- Carries one driven wheel of a delivery robot and turns it from a belt pulley.
- Datum: the pulley's inner face is 0; distances run outward.
- In order: pulley 0 to 36 (bore 17, 5 mm keyway), distance ring to 40, bearing 6003 to 50, ring to 62, bearing 6003 to 72, seal spacer to 80, wheel hub to 99 (bore 17, 5 mm keyway). A 3 mm washer closes the hub.
- The whole stack must be clamped endways from the wheel side.
- Inboard of 0 there is a recess 26 mm across, with its floor 6.5 mm from 0. During assembly the axle stands in it up to 2 mm off centre.
- Torque 21 N·m peak. Belt pull 760 N, at worst 9.5 mm from the datum and always in the same direction. Wheel load about 190 N.
- Wet, salted pavements.
- 160 a year.

The belt's pull keeps its direction while the axle turns, so it rolls round the inner rings. They must sit tight or they creep. I therefore grind the seat from 40 to 72 to k6, and leave the rest of the 17 mm diameter slightly under size so that the wheel slides on. The pulley has to pass the ground seat first, so it goes on warm.

C45 is turned from bar. A 22 mm head, 4 mm long, stops the pulley and still fits the recess when 2 mm off centre. An M6 thread in the outer end pulls everything against it. The axle ends at 98.5, so the washer bears on the hub and not on the axle.

Bending peaks at the first bearing: 760 N x 35.5 mm = 27 N·m, or 56 MPa on 17 mm. The wheel's key seat is 16 mm long. 21 N·m puts 2,470 N on 11 x 2.6 mm of its flank, 86 MPa. The pulley's seat is 28 mm long. Zinc plating protects the axle, with the ground seat masked.

CAD program (build123d, mm):

```python
"""Axle. Its bearings sit tight on the seat in its middle; the wheel's screw clamps pulley, inner rings, distance rings and wheel against its head.
Z runs outward along the axle; the brief's datum, the pulley's inner face, lies at Z = 110."""

from build123d import *

SPLIT_X = 150
BEARING = (17, 35, 10)
BEARING_GAP = 12
AXLE_FIT, SEAT_FIT = 0.01, 0.01            # off an axle in its pulley and its wheel (g6); added on its ground seat for the inner rings (k6)
PULLEY_X = 110
SPACER_D = 22
HUB_END = 209
AXLE_KEYS = ((128, 5, 28), (199, 5, 16))
KEY_DEPTH = {5: (3, 2.3)}                  # in the shaft, in the hub
LEAD = 0.5                                 # lead-in chamfer of bores and shaft ends


def outline(*corners):
    """A face through corners (u, v) or (u, v, radius)."""
    area = sum(a[0] * b[1] - b[0] * a[1] for a, b in zip(corners, corners[1:] + corners[:1]))
    with BuildSketch() as face:
        Polygon(*[c[:2] for c in (corners if area > 0 else corners[::-1])], align=None)
        for u, v, radius in [c for c in corners if len(c) == 3 and c[2]]:
            fillet(face.vertices().sort_by_distance((u, v, 0))[0], radius)
    return face.sketch


def prism(face, plane, start, end):
    """The face drawn on a plane and extruded from start to end along its normal."""
    with BuildPart() as body:
        with BuildSketch(plane.offset(start)):
            add(face)
        extrude(amount=end - start, dir=plane.z_dir)
    return body.part


def turned(*corners):
    """A solid of revolution about Z through corners (r, z) or (r, z, radius)."""
    with BuildPart() as body:
        with BuildSketch(Plane.XZ):
            add(outline(*corners))
        revolve(axis=Axis.Z)
    return body.part


def slot(u0, u1, v, height):
    with BuildSketch() as face:
        with Locations(((u0 + u1) / 2, v)):
            SlotOverall(u1 - u0, height)
    return face.sketch


def span(size, middle=0):
    return middle - size / 2, middle + size / 2


INNER_SEAT = SPLIT_X + BEARING[2]          # outer end of the first bearing
OUTER_SEAT = INNER_SEAT + BEARING_GAP
AXLE_SEAT = (SPLIT_X, OUTER_SEAT + BEARING[2])


def shaft(*steps, lead=LEAD):
    """The outline of a turned piece from steps (d, start, end), with a lead-in at both ends."""
    corners = [(d / 2, z) for d, start, end in steps for z in (start, end)]
    (r0, z0), (r1, z1) = corners[0], corners[-1]
    return [(r0 - lead, z0), (r0, z0 + lead), *corners[1:-1], (r1, z1 - lead), (r1 - lead, z1)]


def spun(corners, bore=0):
    return turned((bore / 2, corners[0][1]), *corners, (bore / 2, corners[-1][1]))


END_TAP = 14
END_DRILL = 18
DRILL_POINT = 1.5                          # of a 5 mm drill
AXLE = shaft((SPACER_D, PULLEY_X - 4, PULLEY_X), (BEARING[0] - AXLE_FIT, PULLEY_X, AXLE_SEAT[0]), (BEARING[0] + SEAT_FIT, *AXLE_SEAT), (BEARING[0] - AXLE_FIT, AXLE_SEAT[1], HUB_END - 0.5))


def end_thread(end, way):
    """An M6 hole that goes into a shaft's end."""
    return [turned(*[(r, end + way * depth) for r, depth in ((0, 0), (3, 0), (3, END_TAP), (2.5, END_TAP), (2.5, END_DRILL), (0, END_DRILL + DRILL_POINT))])]


def key_outline(middle, width, length):
    return slot(*span(length, middle), 0, width)


KEY_PLANE = Plane((0, 0, 0), (0, 0, 1), (0, 1, 0))


def key_seat(d, middle, width, length):
    return prism(key_outline(middle, width, length), KEY_PLANE, d / 2 - KEY_DEPTH[width][0], d)


with BuildPart() as axle:
    add(spun(AXLE))
    add(end_thread(AXLE[-1][1], -1) + [key_seat(BEARING[0], *key) for key in AXLE_KEYS], mode=Mode.SUBTRACT)

result = axle.part
```
